Elbow body that insulates a paint turbine at 60 kV, tilted 45°, and carries its lines. Datum: elbow centre (mm); 90° outside the bend.

Neck, rearwards: collar spigot 72.9 (139 to 127), M3 key screw (131, 45°); five M14 x 2 hollow air rods to 90 with O-rings, radius 27, every 72° from 54°; 27.8 voltage case to 29; 12 contact button, face at 20.

Head, forwards: 65.9 turbine seated at 29, mouth at 76; radius 27 has M4 bolts (90, 216, 324°), a 3 dowel (72°), air ports like the rods; M4 side screws at 47.5 (54.5, 352°). Feed holder: 34 flange to 22, 12.4 shank to 10. Contact rod 5, 14 inside the axis.

Lines: 18, 162, 306° (head 18, 162, 300°, in 9.9 bushes); exhaust 234° (240°). Paint tube 6, from 90° to head axis, R25.

31 N m, 6.2 bar, solvents; under 90 across; 300 yearly.

Insulation, solvent and five threaded rods point to solid acetal. At 300 a year a mould doesn't pay, so the body is milled from one block and deep drilled from both ends.

Ten 12 mm neck bores at 36° steps on radius 27 are 16.7 mm apart, which leaves 3.4 mm beside the rods' holes and, at 80 mm diameter, 5.7 mm outside. Each meets a straight head bore in the elbow. The paint bore crosses to a 12.5 mm bore on the head's axis, wide enough for the tube's R25 bend.

Each rod hole starts with 8 mm of smooth 14.5 mm bore for the O-ring; the thread follows, so it never cuts the seal. At 31 N m the worst rod pulls 2 × 31,000 / (5 × 27) = 460 N, which 29 mm of engaged thread carries.

The 66 mm turbine pocket keeps a 7 mm wall, 6.5 mm toward the mouth, where the outside narrows to 79 mm, and 4 mm under the side screws' heads. A 40 mm recess below its seat collects spent air.

The part in CadQuery (millimetres):

```python
"""Body. The origin is the elbow centre; the neck points down (-Z) and the head leans toward -Y.

In the neck, sizes named _AT count forward from the atomizer's mounting face on the robot, 270 behind the elbow centre; in the head they count from the elbow centre.
"""

import math
import cadquery as cq

BEND = 45
ELBOW_AT = 270  # mounting face to elbow centre
BODY_D = 80
CREASE_R = 9.5  # blend inside the bend
NECK_FLARE_D, NECK_FLARE_L = 81.2, 6  # the neck widens where it meets the collar
BAND = (53.5, 57.5)  # the head narrows to the dome between these stations
DOME_D = 79
DOME_AT = 76
NECK_AT = 131
SEAM = 0.2
HEAD_SCREW_AT, HEAD_SCREW_ANGLES, HEAD_SCREW_SINK = 47.5, (54.5, 352), (8, 3)
NECK_SCREW_AT, NECK_SCREW_ANGLE, NECK_SCREW_SINK = 139, 45, (6, 2.2)
PITCH = {2.5: 0.45, 3: 0.5, 4: 0.7, 5: 0.8, 10: 1.5, 14: 2}
CLEAR = {3: 3.4, 4: 4.5, 10: 10.5, 14: 14.5}
SLIP = 0.1  # taken off a spigot
EDGE = 0.4
DRILL_POINT = 118
FEED_SEAL = (16.2, 0.95)
SEAL_BORE_L = 8
PORT_R = 27
AIR_ANGLES = (54, 126, 198, 270, 342)
WASH, FIBRE, EXHAUST, RETURN = LINE_ANGLES = (18, 162, 234, 306)
HEAD_EXHAUST, HEAD_RETURN = 240, 300  # moved aside in the head for the turbine bolts
PAINT = 90
HEAD_LINES = (WASH, HEAD_RETURN)
LINE_FLANGE_D = 11
LINE_FLANGE_T = 1.5
SEAT_AT, STACK_D = 29, 66
TURBINE_BOLTS = (90, 216, 324)
DOWEL = 72
DOWEL_D = 3
DOWEL_PLAY = 0.1
COLLECTOR_D, COLLECTOR_DEEP, COLLECTOR_SLOT, EXHAUST_DEEP, EXHAUST_FROM_R = 40, 4, 8, 10, 17
FEED_BORE_D = 12.5
HOLDER_FLANGE_D = 34
HOLDER_FLANGE_Z = (-7, -4.5)
CONTACT_Y = -14
SPRING_HOLE = 5.5
BUTTON_D = 12
BUTTON_FACE_AT = 250
CASCADE_D = 28
CASCADE_FLOOR_AT = 242
NECK_FACE_AT = 143
SPIGOT_D = 73
NECK_BORE_D = 12
HEAD_AIR_D = 7
HEAD_LINE_D = 10
OVERRUN = 2
ROD_SHANK = 14
NECK_TAP = 40
SIN, COS = math.sin(math.radians(BEND)), math.cos(math.radians(BEND))
NECK_PLANE = cq.Plane((0, 0, 0), (1, 0, 0), (0, 0, 1))
HEAD_PLANE = cq.Plane((0, 0, 0), (1, 0, 0), (0, -SIN, COS))  # the head's axis within the body
UP = (True, True, False)


def polar(r, *angles):
    return [(r * math.cos(math.radians(a)), r * math.sin(math.radians(a))) for a in angles]


def radial(angle, z):
    """The plane at height z whose normal points outward at that angle."""
    return cq.Plane((0, 0, z), (0, 0, 1), (*polar(1, angle)[0], 0))


def tap_drill(d, pitch):
    return round(d - pitch + 0.001, 1)


def turned(section):
    """A solid of revolution about Z from its section's corners as (diameter, z)."""
    return cq.Workplane("XZ").polyline([(d / 2, z) for d, z in section]).close().revolve(360, (0, 0, 0), (0, 1, 0))


def placed(bit, spots, on):
    return cq.Workplane(on).pushPoints(spots).eachpoint(lambda loc: bit.val().moved(loc), True)


def hole(spots, d, z0, z1, point=False, on=NECK_PLANE):
    """Holes from z0 to z1, flat at the end or with the drill's point beyond it."""
    tip = z1 + math.copysign(d / 2 / math.tan(math.radians(DRILL_POINT / 2)), z1 - z0) * point
    return placed(turned([(0, z0), (d, z0), (d, z1), (0, tip)]), spots, on)


def lead_in(spots, d, size, z, way=1, on=NECK_PLANE):
    """Chamfer the mouths of holes that run from z, upward (1) or downward (-1)."""
    return placed(turned([(0, z), (d + 2 * size, z), (d, z + way * size), (0, z + way * size)]), spots, on)


def port(*angles):
    return polar(PORT_R, *angles)


CENTRE = [(0, 0)]
NECK_END, NECK_FACE = NECK_AT + SEAM - ELBOW_AT, NECK_FACE_AT - ELBOW_AT
COLLECTOR_AT = SEAT_AT - COLLECTOR_DEEP
CONTACT_TIP_AT = (BUTTON_FACE_AT - ELBOW_AT - CONTACT_Y * SIN) / COS
BOLT_TAP, BODY_DOWEL_DEEP, LINE_SEAT_D = 14, 7, LINE_FLANGE_D + 2 * SLIP
HOLDER_SEAT_D, HOLDER_SEAT_AT = HOLDER_FLANGE_D + 2 * SLIP, SEAT_AT + HOLDER_FLANGE_Z[0] - 2 * SLIP


def meeting(neck_y, head_y):
    """Where a neck bore and a head bore cross: along the neck and along the head, both from the elbow centre."""
    return (head_y - neck_y * COS) / SIN, (head_y * COS - neck_y) / SIN


def passage(neck_spot, neck_d, head_spot, head_d):
    along_neck, along_head = meeting(neck_spot[1], head_spot[1])
    return (neck_spot, neck_d, along_neck + OVERRUN), (head_spot, head_d, along_head - OVERRUN)


PASSAGES = [
    *(passage(spot, NECK_BORE_D, spot, HEAD_AIR_D) for spot in port(*AIR_ANGLES)),
    *(passage(a, NECK_BORE_D, b, HEAD_LINE_D) for a, b in zip(port(*LINE_ANGLES), port(WASH, FIBRE, HEAD_EXHAUST, HEAD_RETURN))),
    passage(*port(PAINT), NECK_BORE_D, *CENTRE, FEED_BORE_D),
]
HEAD_OUTLINE = [(BODY_D, BAND[0]), (DOME_D, BAND[1]), (DOME_D, DOME_AT)]
HEAD_SCREW_PLANES = [cq.Plane(HEAD_PLANE.location * radial(a, HEAD_SCREW_AT).location) for a in HEAD_SCREW_ANGLES]
NECK_SCREW_PLANE = radial(NECK_SCREW_ANGLE, NECK_SCREW_AT - ELBOW_AT)
LEAD_IN = 0.8

mitre = cq.Plane((0, 0, 0), (1, 0, 0), (0, -math.sin(math.radians(BEND / 2)), math.cos(math.radians(BEND / 2))))
below = cq.Workplane(mitre).rect(4 * BODY_D, 4 * BODY_D).extrude(-4 * BODY_D)
neck = cq.Workplane("XY").cylinder(-NECK_END, BODY_D / 2, centered=UP).translate((0, 0, NECK_END)).intersect(below)
barrel = cq.Workplane(HEAD_PLANE).cylinder(BAND[0], BODY_D / 2, centered=UP).cut(below)

body = (
    cq.Workplane("XY")
    .moveTo(BODY_D / 2, 0)
    .threePointArc((0, BODY_D / 2), (-BODY_D / 2, 0))
    .close()
    .revolve(BEND, (0, 0, 0), (1, 0, 0))  # the ball of the elbow
    .union(neck.add(barrel))
    .edges("%ELLIPSE")
    .fillet(CREASE_R)
    .union(turned([(0, BAND[0]), *HEAD_OUTLINE, (0, DOME_AT)]).rotate((0, 0, 0), (1, 0, 0), BEND))
    .union(turned([(0, NECK_END), (NECK_FLARE_D, NECK_END), (BODY_D, NECK_END + NECK_FLARE_L), (0, NECK_END + NECK_FLARE_L)]))
)

# the neck's end: skirt for the collar, cascade bore, rod threads
body = (
    body.cut(hole(CENTRE, SPIGOT_D, NECK_END, NECK_FACE))
    .cut(hole(CENTRE, CASCADE_D, NECK_FACE, CASCADE_FLOOR_AT - ELBOW_AT))
    .cut(hole(CENTRE, BUTTON_D, NECK_FACE, BUTTON_FACE_AT - ELBOW_AT))
    .cut(hole(port(*AIR_ANGLES), CLEAR[ROD_SHANK], NECK_FACE, NECK_FACE + SEAL_BORE_L))
    .cut(lead_in(port(*AIR_ANGLES), CLEAR[ROD_SHANK], EDGE, NECK_FACE))
    .cut(hole(port(*AIR_ANGLES), ROD_SHANK, NECK_FACE, NECK_FACE + NECK_TAP))
)

# the head's end: turbine pocket, exhaust collector, line bushes, feed holder, contact
exhaust_slot = (
    cq.Workplane(HEAD_PLANE)
    .workplane(offset=SEAT_AT)
    .pushPoints(polar((EXHAUST_FROM_R + PORT_R) / 2, HEAD_EXHAUST))
    .slot2D(PORT_R - EXHAUST_FROM_R + COLLECTOR_SLOT, COLLECTOR_SLOT, HEAD_EXHAUST)
    .extrude(-EXHAUST_DEEP)
)
body = (
    body.cut(hole(CENTRE, STACK_D, DOME_AT, SEAT_AT, on=HEAD_PLANE))
    .cut(hole(CENTRE, COLLECTOR_D, SEAT_AT, COLLECTOR_AT, on=HEAD_PLANE))
    .cut(exhaust_slot)
    .cut(hole(port(*HEAD_LINES, FIBRE), LINE_SEAT_D, SEAT_AT, SEAT_AT - LINE_FLANGE_T, on=HEAD_PLANE))
    .cut(hole(CENTRE, HOLDER_SEAT_D, COLLECTOR_AT, HOLDER_SEAT_AT, on=HEAD_PLANE))
    .cut(hole(CENTRE, FEED_SEAL[0], COLLECTOR_AT, HOLDER_SEAT_AT - FEED_SEAL[1], on=HEAD_PLANE))
    .cut(hole([(0, CONTACT_Y)], SPRING_HOLE, COLLECTOR_AT, CONTACT_TIP_AT, point=True, on=HEAD_PLANE))
    .cut(hole(port(*TURBINE_BOLTS), 4, SEAT_AT, SEAT_AT - BOLT_TAP, on=HEAD_PLANE))
    .cut(hole(port(*TURBINE_BOLTS), tap_drill(4, PITCH[4]), SEAT_AT, SEAT_AT - BOLT_TAP - 3 * PITCH[4], point=True, on=HEAD_PLANE))
    .cut(hole(port(DOWEL), DOWEL_D + DOWEL_PLAY, SEAT_AT, SEAT_AT - BODY_DOWEL_DEEP, point=True, on=HEAD_PLANE))
)
for (neck_spot, neck_d, neck_to), (head_spot, head_d, head_to) in PASSAGES:
    body = body.cut(hole([neck_spot], neck_d, NECK_FACE, neck_to, point=True))
    body = body.cut(hole([head_spot], head_d, SEAT_AT, head_to, point=True, on=HEAD_PLANE))

# lead-ins at both mouths
body = body.cut(lead_in(CENTRE, SPIGOT_D, LEAD_IN, NECK_END))
body = body.cut(lead_in(CENTRE, STACK_D, LEAD_IN, DOME_AT, -1, HEAD_PLANE))

# the three sunk brass screws
for plane in HEAD_SCREW_PLANES:
    body = body.cut(hole(CENTRE, HEAD_SCREW_SINK[0], BODY_D / 2 + 1, BODY_D / 2 - HEAD_SCREW_SINK[1], on=plane))
    body = body.cut(hole(CENTRE, CLEAR[4], BODY_D / 2, STACK_D / 2 - 1, on=plane))
body = body.cut(hole(CENTRE, NECK_SCREW_SINK[0], BODY_D / 2 + 1, BODY_D / 2 - NECK_SCREW_SINK[1], on=NECK_SCREW_PLANE))
body = body.cut(hole(CENTRE, CLEAR[3], BODY_D / 2, SPIGOT_D / 2 - 1, on=NECK_SCREW_PLANE))

result = body
```
